Crews lift a drone's battery pack, nearly 5 kg, straight up out of its well by one grip on the lid.

- The lid is flat and 2 mm thick, with two 4 mm holes, 96 mm apart along the pack. They can be reached from inside before the pack is closed.
- One gloved hand must get hold of it, and the edge must not cut into the fingers.
- Pull: 160 N upward, for a pack that sticks in its well.
- Outdoors, wet, with detergent.
- 8,000 a year.

An upward pull of 160 N on a 96 mm span calls for a stiff bar, so I use glass-filled nylon, PA6-GF30. The handle is an arch 39 mm high, with an opening 30 mm high and about 80 mm wide. The width takes four average fingers in thin gloves. Large fingers in work gloves are at least 22 to 24 mm wide, so four would need 88 to 96 mm: only three go in, and such a hand must lift with those. The glove sets the height: a large finger is about 20 mm thick at its middle joint and a work glove adds 2 to 4 mm, so an opening of 20 mm would be up to 4 mm too low. At 30 mm, at least 6 mm is left to slip the hand in and out.

It is moulded on its side. The arch is a 4 mm web, and a flange 16 mm wide runs along the bar's underside, where it stiffens the bar and bears on the fingers. Both leave the mould sideways without undercuts, and no section is thick enough to sink badly. With the flange higher up, the fingers would meet the web's square lower edge first, which would press with 160 / (80 × 4) = 0.5 MPa at the full pull and dig in. The flange's own lower edges are rounded to 1.5 mm, and on the 13 mm between them the pressure is 160 / (80 × 13) = 0.15 MPa. Comfort at the full pull is still to be tested.

With the pull spread over 80 mm of hand, the bar sees 160 × (96/4 − 80/8) = 2.2 N m. Its modulus is about 70 mm³, which gives 32 MPa. Three large fingers, over 66 mm, raise the stress by an eighth and the pressure on them by a fifth.

Each foot is an 8 mm boss with a 2.8 mm pilot hole, 12 mm deep, formed by a slide. Thread-forming 3.5 mm screws come up through the lid, so none shows outside.

The model, in CadQuery:

```python
"""Battery handle. x runs along the pack and z up; the lid's top is at z = 174, and the middle between its two holes at x = 20."""

import cadquery as cq

BIG_PILOT = 2.8
LID_TOP = 174
HANDLE_U = 20
HANDLE_SPAN = 96
HANDLE_HEIGHT = 39
OPENING, FINGER_ROUND = 30, 1.5  # height that takes a gloved finger, and the round on the edges that it bears on

half = HANDLE_SPAN / 2
web = OPENING + 1  # the web's lower edge is buried in the flange
arch = [(-half - 6, 0), (-half + 6, 0), (-half + 8, web), (half - 8, web), (half - 6, 0), (half + 6, 0), (half + 4, HANDLE_HEIGHT), (-half - 4, HANDLE_HEIGHT)]
side = cq.Workplane("XZ", origin=(HANDLE_U, 0, LID_TOP))

flange_outline = (
    cq.Sketch()
    .push([(0, OPENING + 1.5)])
    .rect(HANDLE_SPAN - 12, 3)
    .reset()
    .vertices("<Y")
    .fillet(2)
)
flange = (
    side.placeSketch(flange_outline)
    .extrude(8, taper=1)
    .faces("<Y")
    .edges("not >Z")  # all but the upper edge
    .fillet(FINGER_ROUND)
)

pegs = (
    cq.Workplane("XY", origin=(HANDLE_U, 0, LID_TOP))
    .rarray(HANDLE_SPAN, 1, 2, 1)
    .circle(8 / 2)
    .extrude(13)
)
handle_pilots = (
    cq.Workplane("XY", origin=(HANDLE_U, 0, LID_TOP - 1))
    .rarray(HANDLE_SPAN, 1, 2, 1)
    .circle(BIG_PILOT / 2)
    .extrude(13, taper=0.5)
)

handle = (
    side.polyline(arch)
    .close()
    .extrude(2, both=True)
    .edges("|Y")
    .edges(">>Z[-2]")
    .fillet(5)
    .edges("|Y and >Z")
    .fillet(10)
    .union(flange)
    .union(flange.mirror("XZ"))
    .union(pegs)
    .cut(handle_pilots)
)

result = handle
```
